- Holds the top of the front right landing leg under a spraying drone's frame.
- Datum: centre of the bolt pattern on the frame's flat underside; x outboard, y rearward.
- Four M6 bolts come down through the frame at x ±16, y ±19.5.
- Out to x 80 the frame's underside is flat back to y 31.5, where its edge rounds off; farther outboard it reaches further back. A pocket 3 mm deep is sunk in it from x −16 to 26, y −10.5 to 11.5.
- Leg: aluminium tube 28 × 2 mm. The centre of its top end is at x 69, y 3, 36 mm below the face. From there it runs down, leaning 7.7° outboard and 18.7° forward from the face's normal.
- The tube has a 4.5 mm cross hole 35 mm from its end, pointing fore and aft in the skid's plane.
- Hard landing: 1.3 kN up the leg and 106 N·m of bending at its top.
- The arm's pivot nut, on a 25 mm washer, is at x 143, y 42.5.
- Spray, mud, washing. 30,000 a year.

The leg meets the frame at a compound angle and well outboard of the bolts, so this is a shape for a die, not for bent sheet or a sawn block. A380 is enough if the loads go in by contact.

The tube sits 55 mm deep and ends against a 3 mm floor. Over that depth the 106 N·m become about 2.9 kN near each end (106 / (2/3 × 0.055)). An M4 bolt through the cross hole only keeps the leg from dropping out. Above the floor the socket widens into a hollow box with 3 mm walls (2.65 mm on the sloping inboard side). Its front and side walls carry the landing push up to the frame's face. The bolts then mainly clamp. The rear wall carries none: it comes up at y 34 to 39, behind the frame's edge, and leaves a slot there. Spray and wash water run in and would stand on the closed floor, so a 5 mm drain hole is drilled through the rear wall, toward its inboard corner, where the floor lies lowest when the drone stands. The hole cuts 0.5 mm into the floor, so that no lip holds water back.

The flange is 7 mm thick. The die opens along the leg, so the bore needs no slide, but it must open by 0.6° a side toward its mouth. Cast to size, 28.1 mm at the floor, it would be 29.25 mm at the mouth: the leg would have 1.25 mm of play there, rock by 0.7° each way and bear on two edges instead of along the bore. So it is cast 26.4 mm at the floor and 27.55 mm at the mouth, then bored straight to 28.1 mm, which leaves the leg 0.1 mm of play. The parting follows the slanted flange. Bolt holes are drilled afterwards. The inside corners where the box meets the flange and the floor have 1.5 mm radii, because sharp ones could crack as the casting shrinks or under hard landings. The flange runs on behind the box as a rim 3 to 5 mm wide, so that the radius under it goes all the way round.

The part in CadQuery (millimetres):

```python
"""Front socket right. Origin: centre of the leg tube's top end; Z up the leg, X outboard and square to the skid's plane, Y rearward."""

import math
import cadquery as cq

DRAFT = 1.0
CAST_WALL = 3.0
CORNER_R = 1.5  # inside corners of the casting
CLEAR = {3: 3.4, 4: 4.5, 5: 5.5, 6: 6.6, 8: 9.0}
CANT = 7.5  # the frame's cross beams lean forward by this, and with them the face that the flange seats on
FRONT_PIVOT = (0, -264, 655)
BEAM_Y = -42
BEAM_W = 56
BEAM_H = 52
BEAM_IN, BEAM_OUT = BEAM_Y + BEAM_W / 2, BEAM_Y - BEAM_W / 2
PLATE_T = 7
PLATE_BOLTS = [(x, y) for x in (122, 154) for y in (-62, -23)]
SKID_D = 28
SKID_BEND = 60
SKID_X = 283
SPLAY = 7.4
SKID_PATH = [(-294, 572, 0), (-333, SKID_BEND, 1), (-150, 18, -1), (325, 18, -1), (480, SKID_BEND, 1), (426, 396, 0)]
SOCKET_DEPTH = 55
LEG_SCREW = 35
FRONT = cq.Location(FRONT_PIVOT, (1, 0, 0), CANT)


def outline(corners, inset=0.0):
    """A face from counterclockwise corners (x, y, radius), drawn in by inset."""
    arcs = []
    for before, here, after in zip(corners[-1:] + corners[:-1], corners, corners[1:] + corners[:1]):
        at = cq.Vector(*here[:2])
        come, go = (at - cq.Vector(*before[:2])).normalized(), (cq.Vector(*after[:2]) - at).normalized()
        turn = math.atan2(come.cross(go).z, come.dot(go))
        inward = cq.Vector(-come.y - go.y, come.x + go.x).normalized()
        at = at + inward * (inset / math.cos(turn / 2))
        radius = math.copysign(max(here[2] - inset * math.copysign(1, turn), 0.3), turn)
        run = radius * math.tan(turn / 2)
        arcs.append((at - come * run, at + inward * (radius * (1 / math.cos(turn / 2) - 1)), at + go * run))
    edges = []
    for (start, middle, end), following in zip(arcs, arcs[1:] + arcs[:1]):
        edges.append(cq.Edge.makeThreePointArc(start, middle, end))
        edges.append(cq.Edge.makeLine(end, following[0]))
    return cq.Face.makeFromWires(cq.Wire.assembleEdges(edges))


def section(corners, z, inset=0.0):
    """The outline's wire at height z."""
    return outline(corners, inset).moved(cq.Location((0, 0, z))).outerWire()


def rect(x0, x1, y0, y1, radius):
    return [(x, y, radius) for x, y in ((x0, y0), (x1, y0), (x1, y1), (x0, y1))]


def centred(length, width, radius):
    return rect(-length / 2, length / 2, -width / 2, width / 2, radius)


def slope(angle):
    return math.tan(math.radians(angle))


def drill(place, d, depth):
    """A drilled hole along the place's Z, with its drill point."""
    r = d / 2
    profile = [(0, 0), (r, 0), (r, depth), (0, depth + 0.6 * r)]
    return cq.Workplane("XZ").polyline(profile).close().revolve(360, (0, 0), (0, 1)).val().moved(place)


def point(frame, *at):
    return cq.Vector(*(frame * cq.Location(at)).toTuple()[0])


def leg_top():
    """The front leg's upper end in the skid's plane: Z up the leg, X square to that plane."""
    (x0, y0, _), (x1, y1, _) = SKID_PATH[:2]
    heading = math.atan2(y1 - y0, x1 - x0) - math.asin(SKID_BEND / math.hypot(x1 - x0, y1 - y0))
    return cq.Location(cq.Plane((x0, y0, 0), (0, 0, 1), (-math.cos(heading), -math.sin(heading), 0)))


SOCKET_FLANGE, SOCKET_R = 7, 18.5
DRAIN_D = 5

# The frame's flat underside, seen from the top of the leg
skid_place = cq.Location(cq.Plane((SKID_X - 2, 0, SKID_D / 2), (0, 1, 0), (1, 0, slope(SPLAY))))
seat = (skid_place * leg_top()).inverse * FRONT * cq.Location((0, 0, -BEAM_H / 2 - PLATE_T))
seat_plane = cq.Plane(seat)

low, waist = SOCKET_R - (SOCKET_DEPTH - LEG_SCREW) * slope(DRAFT), SOCKET_R + LEG_SCREW * slope(DRAFT)
mouth = rect(-52, 21, -22, 22, 10)
foot = [waist + (reach - waist) * CAST_WALL / 62 for reach in (52, 21, 22)]  # the box's reach at its floor: inboard, outboard, to front and rear
hollow = cq.Workplane(obj=cq.Solid.makeLoft([
    section(rect(-foot[0], foot[1], -foot[2], foot[2], 16.2), CAST_WALL, CAST_WALL),
    section(mouth, 62, CAST_WALL),
], True))
hollow = hollow.edges("<Z").fillet(CORNER_R)

outer = seat.inverse.toTuple()[0][0] + 22
flange = [(*point(seat, x, y, 0).toTuple()[:2], 6) for x, y in (
    (113, BEAM_OUT - 2), (outer, BEAM_OUT - 2), (outer, 0), (164, 0), (152, BEAM_IN + 2), (113, BEAM_IN + 2))]  # with a rim behind the box

# On the flange's inner edge, in the slant of the seat
along = seat_plane.zDir.cross(cq.Vector(1, 0, 0))
gate = cq.Workplane(cq.Plane(point(seat, 112, BEAM_Y, -1.2), along, (-1, 0, 0))).rect(16, 3).extrude(-3)

body = cq.Solid.makeLoft([
    section(centred(2 * low, 2 * low, 16), -SOCKET_DEPTH),
    section(centred(2 * waist, 2 * waist, 16.5), 0),
    section(mouth, 62),
], True)

socket = (
    cq.Workplane(obj=cq.Solid.makeLoft([section(flange, 70), section(flange, -20, 90 * slope(DRAFT))], True))
    .union(gate)
    .intersect(cq.Workplane(seat_plane).rect(900, 900).extrude(-SOCKET_FLANGE))
    .union(cq.Workplane(obj=body))
)

# round the box, under the flange
rim = [edge for face in socket.faces().vals()
       if abs(seat_plane.toLocalCoords(face.Center()).z + SOCKET_FLANGE) < 0.01
       for wire in face.innerWires() for edge in wire.Edges()]
socket = socket.newObject(rim).fillet(CORNER_R)

socket = (
    socket
    .cut(cq.Workplane(seat_plane).rect(900, 900).extrude(200))
    .cut(hollow)
    .cut(cq.Workplane("XY").circle((SKID_D + 0.1) / 2).extrude(-SOCKET_DEPTH))
)

for x, y in PLATE_BOLTS:
    socket = socket.cut(cq.Workplane(obj=drill(
        seat * cq.Location((x, y, 0), (1, 0, 0), 180), CLEAR[6], SOCKET_FLANGE + 1)))
socket = socket.cut(cq.Workplane(obj=drill(
    cq.Location((0, -SOCKET_R - 1, -LEG_SCREW), (1, 0, 0), -90), CLEAR[4], 2 * SOCKET_R + 3)))
socket = socket.cut(cq.Workplane(obj=drill(
    cq.Location((-8, SOCKET_R + 2.5, CAST_WALL + DRAIN_D / 2 - 0.5), (1, 0, 0), 90), DRAIN_D, 8)))  # the drain, at the floor's lowest corner

result = socket
```
